Each swinging tray of a centrifuge rotor turns on two of these; a rotor has two trays, so 1,200 a year.

Measure outward from the inner face of the bush flange. The bush is PTFE-lined, with a 10 mm bore from 0 to 20 mm. The arm that holds it ends at 20.5 mm, and 6 mm beyond that is free. On the inner side the tray's ear, 2 mm thick with a 10 mm hole, has its outer face at -0.25 mm when centred and can move 0.25 mm either way.

Inside the ear, a plate is lowered past with 2.5 mm between its edge and the ear. The piece goes in from that side, must not come out either way, and has to be removable for service.

The ear pulls 965 N square to the axis at 2,000 rpm, and swings through 90° at each start and stop. No grease; ethanol and water vapour, up to 80 °C.

A dry lining wants a hard, smooth shaft that doesn't rust: 420 stainless, turned, hardened and ground to 9.96 mm, which leaves 0.04 mm in the bore.

Strength isn't the limit. If the whole pull is taken about the middle of the bush, 11.5 mm away at full end play, it makes 11.1 N m on a section modulus of 97 mm³. That is 114 MPa, far below the yield of the hardened steel.

The head has to leave the plate its way. It is 16 mm across but only 1.2 mm thick, and with 0.3 mm of play under it the plate still has 1 mm to spare when the tray is centred. A 0.8 mm chamfer on its rim leads the plate past.

At the other end is a groove for a standard 10 x 1 circlip, 9.6 mm across and 1.1 mm wide. It starts 23.05 mm from the head, level with the arm's outer face. The pull doesn't reach it. The end is chamfered 0.6 mm to enter the bush.

The part in FreeCAD (millimetres):

```python
"""Pivot pin. The origin is under the head, and the shank points up."""

import FreeCAD as App
import Part
from FreeCAD import Vector

NEST_L = 128.4
FLAT_MARGIN = 0.2
FLAT_L = NEST_L + 2 * FLAT_MARGIN
SHEET, BEND_R = 2, 2
FOLD_R = BEND_R + SHEET
CARRIER_L = FLAT_L + 2 * FOLD_R
BUSH_BORE = 10
BUSH_FLANGE_T = 1
END_PLAY = 0.5
ARM_W = 19.5
GAP = CARRIER_L + 2 * BUSH_FLANGE_T + END_PLAY
SPAN = GAP + 2 * ARM_W
GROOVE_D = 9.6
GROOVE_W = 1.1
PIN_D, PIN_HEAD_D, PIN_HEAD_T, PIN_END, PIN_CHAMFER, HEAD_CHAMFER = BUSH_BORE - 0.04, 16, 1.2, 2.5, 0.6, 0.8
HEAD_PLAY, PIN_ROOT_R = 0.3, 0.2
PIN_X = CARRIER_L / 2 - SHEET - HEAD_PLAY
GROOVE_AT = SPAN / 2 - PIN_X
PIN_L = GROOVE_AT + GROOVE_W + PIN_END


def circles(shape, z):
    """The circular edges of the shape at height z."""
    return [e for e in shape.Edges if isinstance(e.Curve, Part.Circle) and abs(e.CenterOfMass.z - z) < 1e-4]


head = Part.makeCylinder(PIN_HEAD_D / 2, PIN_HEAD_T, Vector(0, 0, -PIN_HEAD_T))
shank = Part.makeCylinder(PIN_D / 2, PIN_L)
pin = head.fuse(shank).removeSplitter()
pin = pin.makeChamfer(HEAD_CHAMFER, circles(pin, -PIN_HEAD_T))
pin = pin.makeChamfer(PIN_CHAMFER, circles(pin, PIN_L))
root = min(circles(pin, 0), key=lambda e: e.Curve.Radius)
pin = pin.makeFillet(PIN_ROOT_R, [root])

groove = Part.makeCylinder(PIN_HEAD_D / 2, GROOVE_W, Vector(0, 0, GROOVE_AT))
groove = groove.cut(Part.makeCylinder(GROOVE_D / 2, GROOVE_W, Vector(0, 0, GROOVE_AT)))
pin = pin.cut(groove)

result = pin
Part.show(result)
```
